The front of a robot hand needs a palm: a cover over the motors that is also the surface objects are pressed against, with up to 60 N from four fingers. A rubber pad is glued to it later.

It closes against a flat frame, 6 mm thick, through which screws can come from behind. Depth counts from the frame's front, x runs toward the thumb and z from the wrist toward the fingertips. The wrist block ends at z = 16 mm. Finger motors fill x = −45.5 to 37 mm, 16 mm deep, and run out of the palm past z = 85 mm. The one nearest the thumb swings ±10° about z = 90 mm. The thumb's motor sweeps 105° out of the side and across the front between z = 20 and 40 mm, and must never touch. The motor that swings it lies still, across the palm at x = −38 to 20 mm and z = 42 to 57 mm, and is also 16 mm deep.

Keep within 110 mm of width. Hands get wet and are wiped clean. Yearly need: 600.

A smooth, washable shape with bosses inside suits moulding, and PC-ABS is tough enough for knocks. The shell is 25 mm deep with a 1.8 mm wall. Its sides lean 3° so that it leaves the mould, and the palm's edge is rounded 8 mm for the objects that bear on it.

Two notches set the form. The knuckles' notch is 87.6 mm wide at the rim and 16.6 mm deep, which leaves 0.6 mm under the motors and room for the one that swings. The thumb's notch runs up to z = 42.5 mm at the rim and right through side and front, so the thumb can cross the palm. Its edges slope 3°, because there the two mould halves shut on each other and would scuff if they were upright.

Four bosses reach from the palm's inside to the frame. Each has a tapered pilot hole 14 mm deep for a 2.2 mm tapping screw, so the front shows no screws.

The model, in CadQuery:

```python
"""Palm shell. The frame's front lies at y = 4, and depth runs from there toward -y."""

import math
import cadquery as cq

FINGERS = (("index", 29.5, 108), ("middle", 4, 108), ("ring", -17, 105), ("little", -38, 102))
CARRIER_GAP = 2
THUMB_X = 12
THUMB_Z = 28
FINGER_W = 15
SERVO_R = 8
CARRIER_T = 4
PALM_ROOT = 16
FRAME_Y = 4
PALM_H = 25
SHELL_WALL = 1.8
PALM_R = 10
SHELL_DRAFT = 3  # the halves of the mould shut on each other at this angle in the shells' notches
PALM_CORNERS = ((-33, PALM_ROOT), (35, PALM_ROOT), (44.5, 50), (44.5, 87), (-49.5, 81), (-49.5, 50))
PALM_SCREWS = ((-24, 26), (-31, 36), (-13, 34), (34.5, 53))

INDEX_X = FINGERS[0][1]
SWING_Z = THUMB_Z + SERVO_R + CARRIER_T + CARRIER_GAP + FINGER_W / 2


def palm_outline(corners, y, inset=0.0):
    outline = cq.Wire.makePolygon([cq.Vector(x, y, z) for x, z in corners], close=True)
    outline = outline.fillet2D(PALM_R, outline.Vertices())
    return outline.offset2D(-inset)[0] if inset else outline


def palm_window(x0, x1, z0, z1, y, depth, corner=2.5, draft=0.0):
    """A window from the height y, toward the back if depth is positive."""
    plane = cq.Plane(((x0 + x1) / 2, y, (z0 + z1) / 2), (1, 0, 0), (0, depth, 0))
    window = cq.Sketch().rect(x1 - x0, z1 - z0).vertices().fillet(corner).reset()
    return cq.Workplane(plane).placeSketch(window).extrude(abs(depth), taper=draft)


def shell_body(corners, y, height, wall=0.0):
    """A half of the palm, from its rim at y out to its face; with a wall, the room inside it."""
    rise = height - math.copysign(wall, height)
    rim = palm_outline(corners, y, wall)
    face = palm_outline(corners, y + rise, wall + abs(rise) * math.tan(math.radians(SHELL_DRAFT)))
    body = cq.Workplane(obj=cq.Solid.makeLoft([rim, face], True))
    return body.faces(">Y" if height > 0 else "<Y").edges().fillet((6 if height > 0 else 8) - wall)


def palm_notches():
    """For the four knuckles, and for the thumb's swing."""
    return [palm_window(FINGERS[3][1] - 8.6, INDEX_X + 11.5, 70, 95, FRAME_Y, -2 * SERVO_R - 0.6, 1, 1.5),
            palm_window(THUMB_X - 18, 60, 5, SWING_Z - FINGER_W / 2 + 0.5, FRAME_Y, -PALM_H - 2, 3, -3)]


def palm_boss(x, z):
    return (
        cq.Workplane("XY", origin=(x, FRAME_Y, z))
        .polyline([(1.75 / 2, 0), (4 / 2, 0), (4.5 / 2, 1 - PALM_H), (0, 1 - PALM_H), (0, -14), (1.5 / 2, -14)])
        .close()
        .revolve(360, (0, 0, 0), (0, 1, 0))
    )


shell = shell_body(PALM_CORNERS, FRAME_Y, -PALM_H)
shell = shell.cut(shell_body(PALM_CORNERS, FRAME_Y, -PALM_H, SHELL_WALL))
for notch in palm_notches():
    shell = shell.cut(notch)
for x, z in PALM_SCREWS:
    shell = shell.union(palm_boss(x, z))

result = shell
```
